A dividing head's crank turns a 40:1 worm, and a spring pin on the crank drops into a fixed plate to mark fractions of a turn. Design the plate for circles of 15, 16, 17, 18, 19 and 20 holes.

- The plate sits on a hub with a 19.96 mm boss and a 60 mm flange. The flange has three M4 threads, equally spaced at 15.5 mm radius.
- The pin is 2.47 mm in diameter with a 0.4 mm chamfer. Its tip stops 3 mm from the flange and must enter at least 2.5 mm.
- The pin can be set anywhere from 26.5 to 45.5 mm from the axis.
- Two sector arms turn flat on the outer face and cover the M4 positions, so nothing may stand above that face.
- A hand may push the pin sideways with 80 N.
- The plate is swapped for others by the user, among chips and coolant.
- Largest diameter: 120 mm.
- Yearly need: 1,500.

Six circles have to fit within the pin's 19 mm of radial reach. I start at 27 mm radius and step by 3.4 mm, which puts the last circle at 44 mm. Where holes line up from one circle to the next, 3.4 − 2.5 = 0.9 mm of steel remains.

The plate is a C45 disc, turned, then drilled and reamed, and blackened. The 2.5 mm holes leave the pin 0.03 mm of play. At 27 mm radius that is almost 4 minutes of arc at the crank, and the worm divides it by 40.

At 6 mm thick, the plate takes the pin 3 mm deep. An 80 N push gives 80 / (2.47 × 2.6) = 12 MPa in the hole. The holes go right through, and those on the outer four circles lie beyond the flange, so chips can be pushed out behind.

The 20 mm bore centres the plate on the boss. Three countersinks of 9.2 mm sink the M4 heads below the sliding sector arms. The diameter is 98 mm, which leaves 3.75 mm outside the last holes.

The part in FreeCAD (millimetres):

```python
"""Hole plate A."""

import FreeCAD as App
import Part
from FreeCAD import Vector
from math import cos, radians, sin

Z = Vector(0, 0, 1)


def polar(r, angle):
    return r * cos(radians(angle)), r * sin(radians(angle))


def circle_of(r, count, z, start=0):
    return [Vector(*polar(r, start + 360 * k / count), z) for k in range(count)]


BOSS_D = 20
PLATE_D, PLATE_T, PLATE_BOLTS = 98, 6, 15.5
CIRCLES = {"A": (15, 16, 17, 18, 19, 20), "B": (21, 23, 27, 29, 31, 33), "C": (37, 39, 41, 43, 47, 49)}  # the circles, and the spare plates B and C
FIRST_CIRCLE, CIRCLE_STEP, INDEX_HOLE = 27, 3.4, 2.5


def tube(outer, bore, length, edge=0.5):
    body = Part.makeCylinder(outer / 2, length).cut(Part.makeCylinder(bore / 2, length))
    return body.makeChamfer(edge, [e for e in body.Edges if isinstance(e.Curve, Part.Circle)])


PLATE_HOLES = circle_of(PLATE_BOLTS, 3, PLATE_T, 60)


def index_holes(plate):
    return [p for k, n in enumerate(CIRCLES[plate]) for p in circle_of(FIRST_CIRCLE + k * CIRCLE_STEP, n, PLATE_T)]


def drilled(piece, places, d, depth, head=0):
    piece = piece.cut([Part.makeCylinder(d / 2, depth, p, -Z) for p in places])
    if head:
        piece = piece.cut([Part.makeCone(head / 2, 0, head / 2, p, -Z) for p in places])
    return piece


plate = "A"

result = tube(PLATE_D, BOSS_D, PLATE_T)
result = drilled(result, PLATE_HOLES, 4.5, PLATE_T + 1, head=9.2)
result = drilled(result, index_holes(plate), INDEX_HOLE, PLATE_T + 1)
Part.show(result)
```
